This door closes the battery bay in a toy car's belly. It is opened for every charge, with a screwdriver only, and nothing may drop off it.

Datum: axis of the threaded insert, on the plane where the door's inner face rests; y toward the far end, z into the car. In mm.
- Recess: 30.7 wide, y -5.7 to 56.6; on the centreline 1.6 deep at its near end, deeper beyond.
- Ledge at the far end: top at z -0.1, free above to y 59.2 over a width of 28.5, except 1.5 at the middle.
- M2 insert: face at z 4.8, in a pocket x ±3.55, y -5.5 to 4.2.
- Screw: M2 x 10, its first 6 waisted to 1.5. A nylon washer, 4 x 0.4, keeps it on the door and must itself be held.
- The cell lies 0.1 above the door and strikes it with about 20 N in a fall.
- 100,000 a year.

One screw is enough if the far end hooks in. Two tabs, 4.5 mm wide and 1.2 mm thick, reach 2 mm past the door's edge and slide over the ledge. The plate is 59.8 mm long in a 62.3 mm recess, which leaves the room to drop it in and push it home.

The plate is 1.4 mm ABS, injection moulded and parted at its inner face, so its edges taper outward.

A screw pulling on a plate 4.8 mm below its insert would bow it. Two ribs beside the hole stand up to the insert's face and take the pull.

Between them a collar 0.8 mm high, bored 3.92 mm, grips the 4 mm washer. The undone screw drops until its thread meets the washer, and hangs there.

Four grooves, 0.35 mm deep, give the thumb a hold for sliding.

The part in CadQuery (millimetres):

```python
"""Battery door. The brief's datum lies at x 0, y -36.7, z -25.8 here; the axes point the same way."""

import math
import cadquery as cq

DRAFT = 0.7  # degrees
CLEAR_D = 2.2
DOOR_Z, DOOR_T, DOOR_X, DOOR_Y, DOOR_SLIDE = -27.2, 1.4, 15.2, (-40, 19.8), 2.4
DOOR_SCREW_Y, DOOR_TAB_X = -36.7, (8, 12.5)
RETAINER_D = 4
RETAINER_T = 0.4
DOOR_RIB_X, DOOR_RIB_L, INSERT_Z = (2.2, 3.4), 6.2, -21  # two ribs beside the washer carry the screw's pull to the tub
SIDES = (1, -1)


def tan(degrees):
    return math.tan(math.radians(degrees))


def rib(xs, ys, root, tip, draft=DRAFT):
    """A rib that spans xs and ys at its tip and widens toward its root."""
    width, length = abs(xs[1] - xs[0]), abs(ys[1] - ys[0])
    more = 2 * abs(tip - root) * tan(draft)
    return (
        cq.Workplane("XY", origin=(sum(xs) / 2, sum(ys) / 2, root))
        .rect(width + more, length + more)
        .workplane(offset=tip - root)
        .rect(width, length)
        .loft(ruled=True)
    )


def slab(xs, ys, zs):
    size = [abs(b - a) for a, b in (xs, ys, zs)]
    return cq.Workplane("XY").box(*size).translate(tuple(sum(span) / 2 for span in (xs, ys, zs)))


top = DOOR_Z + DOOR_T
outline = cq.Sketch().rect(2 * DOOR_X, DOOR_Y[1] - DOOR_Y[0]).vertices().fillet(1.5)
door = (
    cq.Workplane("XY", origin=(0, sum(DOOR_Y) / 2, top))
    .placeSketch(outline)
    .extrude(-DOOR_T, taper=2)
)
for side in SIDES:
    door = door.union(
        slab(
            (side * DOOR_TAB_X[0], side * DOOR_TAB_X[1]),
            (DOOR_Y[1] - 3, DOOR_Y[1] + DOOR_SLIDE - 0.4),
            (top, top + 1.2),
        )
    )
    door = door.union(
        rib(
            [side * x for x in DOOR_RIB_X],
            (DOOR_SCREW_Y - DOOR_RIB_L / 2, DOOR_SCREW_Y + DOOR_RIB_L / 2),
            top,
            INSERT_Z,
        )
    )

boss = (
    cq.Workplane("XY", origin=(0, DOOR_SCREW_Y, top))
    .circle((DOOR_RIB_L - 0.1) / 2)
    .extrude(2 * RETAINER_T, taper=DRAFT)
)

# retainer pocket with a lead-in at its mouth, and the screw's clearance hole below it
pocket_r, lead = (RETAINER_D - 0.08) / 2, 0.2
screw_hole = (
    cq.Workplane("XZ", origin=(0, DOOR_SCREW_Y, top))
    .polyline(
        [
            (0, 2 * RETAINER_T),
            (pocket_r + lead, 2 * RETAINER_T),
            (pocket_r, 2 * RETAINER_T - lead),
            (pocket_r, 0),
            (CLEAR_D / 2, 0),
            (CLEAR_D / 2, -DOOR_T),
            (0, -DOOR_T),
        ]
    )
    .close()
    .revolve(360, (0, 0), (0, 1))
)

# thumb grip
grip = (
    cq.Workplane("XY", origin=(0, DOOR_Y[1] - 10, DOOR_Z))
    .rarray(1, 2.4, 1, 4)
    .rect(12, 1.2)
    .extrude(0.7 / 2, both=True)
)

result = door.union(boss).cut(screw_hole).cut(grip)
```
